One half of a link in a toy's tail, this part helps to hold up a tray with a solar panel and to bring its two leads down. The link joins two parallel 3.0 mm bars 23.2 mm apart, each between cheeks 8.9 mm apart or a little more, and turns on them by hand through 151° and 129°; the right half meets it on the mid-plane and has sockets, 2.5 mm deep, for 1.4 mm pins at 6.6 and 16.6 mm from the lower bar and 1.7 mm to one side of the line between the bars. The tray's 12 g may lie 30 mm from the lower bar, which makes 3.5 mN m for the two halves to hold, the leads are 0.6 mm thick and already soldered at both ends, and 200,000 are needed a year.

The leads can't be threaded, so the link has to close round them. This half carries a way for them, 0.9 mm deep, along one side of the seam, and shallow recesses at the ends let them pass round the bars.

ABS springs well enough for the hinges to be part of the moulding. At each end an eye of 2.92 mm grips the 3.0 mm bar behind a throat of 2.64 mm. A slit runs 4.3 mm back from the bar's centre, so the jaws open without overstrain. The friction has to carry 3.5 mN m with the other half's help.

The half is 6.6 mm wide and 4.25 mm deep, which leaves 0.2 mm to each cheek. Behind the slits the webs stay solid for the two 1.4 mm pins, each 2.2 mm long. Between the webs it is hollowed, with an oblong window of 8.4 x 2.3 mm. Everything is open to the seam or cut right through, so the mould needs no slides.

The part in build123d (millimetres):

```python
"""Upper link left."""

import math
from functools import cache
from build123d import *

DRAFT = 1
RIB_DRAFT = 0.6
PLAY, TIGHT = 0.2, 0.08  # on the diameter of a running fit, and of a clip or crush fit
SLIP, RIB_L = 0.04, 1  # a pin slips into its drafted socket and crushes three thin ribs over this length, so that a thumb closes it
BARB, SLIT, LEAD = 0.36, 1.6, 0.3  # a clip's throat under its bar, the slit that lets its jaws spring, and a pin's lead-in
BAR = 3
LINK_W, LINK_HALF, LINK_END = 6.6, 4.25, 2.5
LINK_RELIEF, ROOT_RELIEF = 4.3, 3.6  # the slits of the clips; the shorter one is for the stiffer clip at the tail's root, on the lower link, and isn't used here
LINK_WEB, LINK_PIN, LINK_WAY = 7.4, (6.6, 1.7), 0.9  # the solid web behind a slit, the pin in it, and the depth of the leads' way
LOWER_L = 16.6
UPPER_L = 23.2
CUT = Mode.SUBTRACT


def turned(point, angle, about=(0, 0)):
    c, s = math.cos(math.radians(angle)), math.sin(math.radians(angle))
    return about[0] + c * point[0] - s * point[1], about[1] + s * point[0] + c * point[1]


def heading(a, b):
    return math.degrees(math.atan2(b[1] - a[1], b[0] - a[0]))


def lean(height, angle=DRAFT):
    return abs(height) * math.tan(math.radians(angle))


def box(x0, x1, y0, y1):
    return [(x0, y0), (x1, y0), (x1, y1), (x0, y1)]


def inset(outline, by):
    """The outline with each side moved in."""
    sides = list(zip(outline, outline[1:] + outline[:1]))
    way = math.copysign(1, sum(a[0] * b[1] - a[1] * b[0] for a, b in sides))
    normals = [turned((0, way), heading(a, b)) for a, b in sides]
    mitres = [(m[0] + n[0], m[1] + n[1], 1 + m[0] * n[0] + m[1] * n[1]) for m, n in zip(normals[-1:] + normals, normals)]
    return [(x + by * u / k, y + by * v / k) for (x, y), (u, v, k) in zip(outline, mitres)]


def ring(outline, z, corner=0):
    wire = Wire.make_polygon([(x, y, z) for x, y in outline])
    if not corner:
        return wire
    edges, ends = [], []
    for a, b, c in zip(outline[-1:] + outline, outline, outline[1:] + outline[:1]):
        a, b, c = Vector(*a, z), Vector(*b, z), Vector(*c, z)
        back = min(corner, (a - b).length * 0.4, (c - b).length * 0.4)
        ends.append((b + (a - b).normalized() * back, b + (c - b).normalized() * back, b - a))
    for (start, end, way), (following, _, _) in zip(ends, ends[1:] + ends[:1]):
        edges += [Edge.make_tangent_arc(start, way, end), Edge.make_line(end, following)]
    return Wire(edges)


def hull(levels, corner=0, ruled=True):
    """A loft through outlines, each given with its height."""
    return Solid.make_loft([ring(outline, z, corner) for z, outline in levels], ruled)


def slab(outline, z0, z1, bevel=0, wall=0, draft=DRAFT, corner=0):
    """A block that narrows from z0 to z1, its far edge bevelled. With wall: the room inside it, open at z0."""
    way = math.copysign(1, z1 - z0)
    top, bevel = z1 - way * wall, max(bevel - 0.6 * wall, 0)
    levels = [(z0 - way * bool(wall), wall - lean(bool(wall), draft)), (top - way * bevel, wall + lean(top - way * bevel - z0, draft))]
    levels += [(top, levels[1][1] + bevel)] * bool(bevel)
    return hull([(z, inset(outline, by)) for z, by in levels], corner)


def post(at, d, z0, z1, draft=DRAFT):
    """A boss or core pin, d across at z0 and narrowing toward z1."""
    foot = Plane((*at, z0), x_dir=(1, 0, 0), z_dir=(0, 0, z1 - z0))
    return Solid.make_cone(d / 2, d / 2 - lean(z1 - z0, draft), abs(z1 - z0), foot) if draft else Solid.make_cylinder(d / 2, abs(z1 - z0), foot)


def lathe(profile, at, z0, z1):
    foot = Plane((*at, z0), x_dir=(1, 0, 0), z_dir=(0, 0, z1 - z0))
    return foot * Solid.revolve(Face(Wire.make_polygon([(r, 0, z) for r, z in profile])), 360, Axis.Z)


def peg(at, d, z0, z1):
    """A pin with a lead-in at z1."""
    high, lead = abs(z1 - z0), min(LEAD, d / 8)
    return lathe([(0, 0), (d / 2, 0), (d / 2, high - LEAD), (d / 2 - lead, high), (0, high)], at, z0, z1)


def socket(at, d, z0, z1, draft=0):
    """A hole with a lead-in at its mouth, z0."""
    high = abs(z1 - z0)
    return lathe([(0, 0), (d / 2 + LEAD / 2, 0), (d / 2, LEAD), (d / 2 - lean(high, draft), high), (0, high)], at, z0, z1)


def gripper(at, d, z0, z1, pin=None, grip=RIB_L):
    """A socket for a pin of d that enters so far. Three thin ribs without draft run down to z1, and the last of the pin's shank crushes them over grip."""
    deep, tip, foot = abs(z1 - z0), (d - TIGHT) / 2, d / 2 + PLAY
    start = deep - grip if pin is None else pin - LEAD - grip
    rib = [(tip, 0), (foot, tip - foot), (foot, foot - tip)]
    ribs = [slab([turned(p, angle, at) for p in rib], z0 + math.copysign(max(start, LEAD), z1 - z0), z1, draft=0) for angle in (90, 210, 330)]
    return socket(at, d + SLIP + 2 * lean(deep, RIB_DRAFT), z0, z1, RIB_DRAFT).cut(*ribs)


def slot(at, length, width, angle, z0, z1, draft=DRAFT):
    """An oblong, of these sizes at z0 and narrowing toward z1."""
    with BuildSketch(Plane((*at, z0), x_dir=(*turned((1, 0), angle), 0), z_dir=(0, 0, z1 - z0))) as oblong:
        SlotOverall(length, width)
    return Solid.extrude_taper(oblong.sketch.face(), (0, 0, z1 - z0), draft) if draft else Solid.extrude(oblong.sketch.face(), (0, 0, z1 - z0))


def clip(at, d, angle, reach, z0, z1, relief=0, slit=SLIT):
    """The eye of a friction hinge on a bar of d: tight on it, behind a throat that opens toward angle, and slit back to relief."""
    neck, flare = (d - BARB) / 2, lean(min(reach, d), 8)
    mouth = [turned(p, angle, at) for p in [(0, -neck), (d / 4, -neck), (reach, -neck - flare), (reach, neck + flare), (d / 4, neck), (0, neck)]]
    slits = [slot(turned((-relief / 2, 0), angle, at), relief, slit, angle, z0, z1, 0)] if relief else []
    return post(at, d - TIGHT, z0, z1, 0).fuse(slab(mouth, z0, z1, draft=0), *slits)


@cache
def link_half(upper, pins):
    """Half of a tail link, with a clip at each end; the leads run along its -Y side."""
    length, first = (UPPER_L, LINK_RELIEF) if upper else (LOWER_L, ROOT_RELIEF)
    half, bosses = LINK_W / 2, [(x, LINK_PIN[1]) for x in (LINK_PIN[0], length - LINK_PIN[0])]
    with BuildPart() as link:
        add(slab(box(-LINK_END, length + LINK_END, -half, half), 0, LINK_HALF, 0.35, corner=0.6))
        add(slab(box(2, length - 2, 1.15 - half, -0.5), -1, LINK_WAY), mode=CUT)
        add([slab(box(x - 3.2, x + 3.2, -half - 1, half + 1 if upper else half - 1.1), -1, LINK_WAY, 0.3) for x in (-0.3, length + 0.3)], mode=CUT)
        add([clip((x, 0), BAR, angle, 3, -1, LINK_HALF + 1, relief) for x, angle, relief in ((0, 180, first), (length, 0, LINK_RELIEF))], mode=CUT)
        if upper:
            add(slot((length / 2, 0), length - 2 * LINK_WEB, 2.3, 0, LINK_HALF, -1), mode=CUT)
            add(slab(box(LINK_WEB + 1.2, length - LINK_WEB - 1.2, 1.1 - half, half - 1.1), -1, LINK_HALF - 1.1), mode=CUT)
        else:
            add(slot((length / 2 - 0.4, -0.9), 2.8, 2, 0, LINK_HALF, 0), mode=CUT)
        if pins:
            add([peg(at, 1.4, 0, -2.2) for at in bosses])
        else:
            add([gripper(at, 1.4, 0, 2.5, 2.2) for at in bosses], mode=CUT)
    return link.part


result = link_half(upper=True, pins=True)
```
